Design the small gear that drives a servo's output wheel. It turns together with a larger wheel, supplied separately, on a fixed pin. Heights are from its lower end.

- Output wheel: 42 teeth, module 0.4, 20°, profile shift −0.3, 11 mm away, between 0 and 3.9 mm.
- Larger wheel: 14.4 mm across, between 4.3 and 6.5 mm. Its hole will be cut to suit this part, and it must not slip.
- Pin: 2 mm, 0/−0.002 mm, hardened and greased.
- Below, at 0, it rests on another gear that turns faster on the same pin.
- Above, a brass flange 4.8 mm across lies at 6.75 mm; leave 0.15 mm of play. Only this part may touch it, not the wheel.
- Ratio to the output wheel: 3.23 to 1.
- Torque from the larger wheel: up to 0.57 N·m, of which friction takes a tenth, in both directions.
- Quantity: 20,000 a year.

A ratio of 3.23 against 42 teeth means 13 teeth. A profile shift of +0.3 thickens their roots and keeps the 11 mm centres. The teeth carry 0.9 × 0.57 / 0.0026 = 197 N both ways, so the part is 16MnCr5: turned, hobbed and case-hardened.

The hob runs the whole length of 6.6 mm. Over the upper 2.3 mm the blank is turned to 5.4 mm instead of 6.24 mm, so the hob leaves short teeth there. These 13 stubs enter a toothed hole in the wheel, which drives them by their flanks, with about 18 N each, so the torque does not depend on the press fit. The step where the full teeth begin sets the wheel's height. The stubs are 0.1 mm longer than the wheel is thick, so that this part alone meets the brass flange.

The bore of 2.02 mm leaves a greased running clearance on the pin and 1.2 mm of steel under the tooth roots.

The model, in CadQuery:

```python
"""Third pinion, modelled upside down: z = 0 is its upper end, where the larger wheel sits, and z = 6.6 its lower end."""

import math
import cadquery as cq

SEAM_Z = 24.8
STAGE_4 = (0.4, 13, 42, 0.3, 0.01)
THINNING = 0.01  # of the pinions' teeth; teeth, pins and bearings together leave 0.6 to 0.7 degree of play at the output
GEAR_BORE = 2.02  # reamed before hardening, as it is too small to grind
BUSH_FLANGE_T = 0.3
FIRST_FACE, SECOND_FACE, THIRD_FACE, OUTPUT_FACE = 1, 1.2, 2.2, 3.9
THRUST_HUB = 0.1
THIRD_SEAT_D = 5.4
GEAR_GAP = 0.4
FIRST_Z = SEAM_Z + BUSH_FLANGE_T
SECOND_Z = FIRST_Z + FIRST_FACE + GEAR_GAP
THIRD_Z = SECOND_Z + SECOND_FACE + GEAR_GAP
THIRD_WHEEL_Z = THIRD_Z + OUTPUT_FACE + GEAR_GAP
TRAIN_TOP_Z = THIRD_WHEEL_Z + THIRD_FACE + THRUST_HUB
THIRD_PINION_L = TRAIN_TOP_Z - THIRD_Z


def turned(points):
    """A round piece, from the (radius, z) corners of its half section."""
    return cq.Workplane("XZ").polyline(points).close().revolve(360, (0, 0), (0, 1))


def tip_d(module, teeth, shift):
    return module * (teeth + 2 + 2 * shift)


def root_d(module, teeth, shift):
    return module * (teeth - 2.5 + 2 * shift)


def pinion_of(stage):
    return stage[0], stage[1], stage[3]


def toothed(module, teeth, shift, z, tip, thinning=THINNING):
    """A 20 degree involute outline at height z, with a tooth on +x."""
    alpha = math.radians(20)
    pitch_r = module * teeth / 2
    base_r, tip_r, root_r = pitch_r * math.cos(alpha), tip / 2, root_d(module, teeth, shift) / 2
    thickness = module * (math.pi / 2 + 2 * shift * math.tan(alpha)) - thinning

    def flank(r, side, tooth):
        roll = math.acos(min(base_r / r, 1))
        half = thickness / (2 * pitch_r) + math.tan(alpha) - alpha - math.tan(roll) + roll
        turn = 2 * math.pi * tooth / teeth + side * half
        return r * math.cos(turn), r * math.sin(turn)

    middle_r = (base_r + tip_r) / 2
    outline = cq.Workplane("XY", origin=(0, 0, z)).moveTo(*flank(root_r, -1, 0))
    for k in range(teeth):
        outline = (
            outline.lineTo(*flank(base_r, -1, k))
            .threePointArc(flank(middle_r, -1, k), flank(tip_r, -1, k))
            .threePointArc(flank(tip_r, 0, k), flank(tip_r, 1, k))
            .threePointArc(flank(middle_r, 1, k), flank(base_r, 1, k))
            .lineTo(*flank(root_r, 1, k))
            .threePointArc(flank(root_r, 0, k + 0.5), flank(root_r, -1, (k + 1) % teeth))
        )
    return outline.close()


def pinion_section(stage, length, seat_d, seat_l):
    """A pinion's blank, with the seat for its wheel from z = 0."""
    r, seat, hole = tip_d(*pinion_of(stage)) / 2, seat_d / 2, GEAR_BORE / 2
    return [(hole, 0.1), (hole + 0.1, 0), (seat - 0.15, 0), (seat, 0.15), (seat, seat_l), (r, seat_l), (r, length - 0.15), (r - 0.15, length), (hole + 0.1, length), (hole, length - 0.1)]


THIRD_PINION = pinion_section(STAGE_4, THIRD_PINION_L, THIRD_SEAT_D, THIRD_FACE + THRUST_HUB)

teeth = toothed(*pinion_of(STAGE_4), -1, tip=tip_d(*pinion_of(STAGE_4)) + 0.04).extrude(10)
result = turned(THIRD_PINION).intersect(teeth)
```
